Round tubes under a drone's hub and battery tray hang from flat plates. One design of clamp serves all twelve places on the aircraft.

- Tube: 12 mm outside, thin-walled laminate, pushed through endways at assembly. Its axis lies 8 mm below the plate's underside.
- Plate: 2 or 3 mm thick, with two M3 clearance holes 19 mm apart, centred over the tube. M3 x 16 button-head screws come from above; nothing can be held underneath.
- The tube must neither slide nor turn once the screws are tight.
- Worst load: 210 N straight down, in a hard landing.
- Along the tube, up to 12 mm is free.
- 24,000 a year.

The plate's two screws can do both jobs: hold the clamp up and close it on the tube. The block is slit on one side of the bore, level with its axis. The screws pass freely through the upper half and find thread in the lower, so nothing has to be held below. Through a 3 mm plate at least 4.4 mm of thread is engaged.

It is laser-cut from 8 mm aluminium, slit included, then bored and tapped in a jig. The bore is 12.1 mm with chamfered mouths, so that a tube slides in without scraping.

The block is 16 mm high, which puts the bore's axis 8 mm below the plate, and 27 mm wide, which leaves 4 mm beyond each screw's axis, or 2.3 mm of metal beyond its clearance hole. Under the tube 1.95 mm of metal remains. Taken as a straight beam between the screws, it sees 210 x 19 / 4 / 5.1 = 196 MPa, about 70 % of the yield.

The model, in build123d:

```python
"""Tube clamp. The tube's axis is z, and y points up: the plate's underside is at y = 8."""

from build123d import *

CLEAR = {2.5: 2.9, 3: 3.4, 4: 4.5}  # clearance holes by thread
SLIT = 1.2  # of every clamp
SEAT_PLAY = 0.1
LEAD_IN = 0.4  # chamfer of seats and tube ends
ROD_D = 12
CLAMP_W, CLAMP_H, CLAMP_T, CLAMP_SCREW_X = 27, 16, 8, 9.5
BOTH = (1, -1)
FROM_CORNER = (Align.MIN, Align.MIN)


def rod(d, start, way, length):
    return Solid.make_cylinder(d / 2, length, Plane(start, z_dir=way))


def patch(x0, x1, y0, y1, r=0):
    with BuildSketch() as shape:
        with Locations((x0, y0)):
            Rectangle(x1 - x0, y1 - y0, align=FROM_CORNER)
        if r:
            fillet(shape.vertices(), r)
    return shape.sketch


def figure(points, r=0):
    anticlockwise = sum(a[0] * b[1] - a[1] * b[0] for a, b in zip(points, points[1:] + points[:1])) > 0
    with BuildSketch() as shape:
        Polygon(*(points if anticlockwise else points[::-1]), align=None)
        if r:
            fillet(shape.vertices(), r)
    return shape.sketch


def make_round(profile):
    """A piece of revolution about z, from its (radius, height) corners."""
    with BuildPart() as piece:
        with BuildSketch(Plane.XZ):
            add(figure(profile))
        revolve(axis=Axis.Z)
    return piece.part


def tube_seat(d, thickness, play=SEAT_PLAY):
    """The bored seat for a tube through a flat piece, with a lead-in at each mouth."""
    r, face = (d + play) / 2, thickness / 2
    half = [(0, face), (r + LEAD_IN, face), (r, face - LEAD_IN)]
    return make_round(half + [(x, -z) for x, z in half[::-1]])


def pinch_hole(thread, at, way, reach):
    """A screw's way across a slit: clear toward its head, tapped beyond."""
    return [rod(CLEAR[thread], at, way, reach), rod(thread, at, -Vector(way), reach)]


stock = 0

with BuildPart() as clamp:
    with BuildSketch():
        RectangleRounded(CLAMP_W, CLAMP_H, 1.5)
        add(patch(0, CLAMP_W, -SLIT / 2, SLIT / 2), mode=Mode.SUBTRACT)
    extrude(amount=CLAMP_T / 2, both=True)
    add(tube_seat(ROD_D - stock, CLAMP_T), mode=Mode.SUBTRACT)
    for s in BOTH:
        add(pinch_hole(3, (s * CLAMP_SCREW_X, 0, 0), (0, 1, 0), CLAMP_H), mode=Mode.SUBTRACT)

result = clamp.part
```
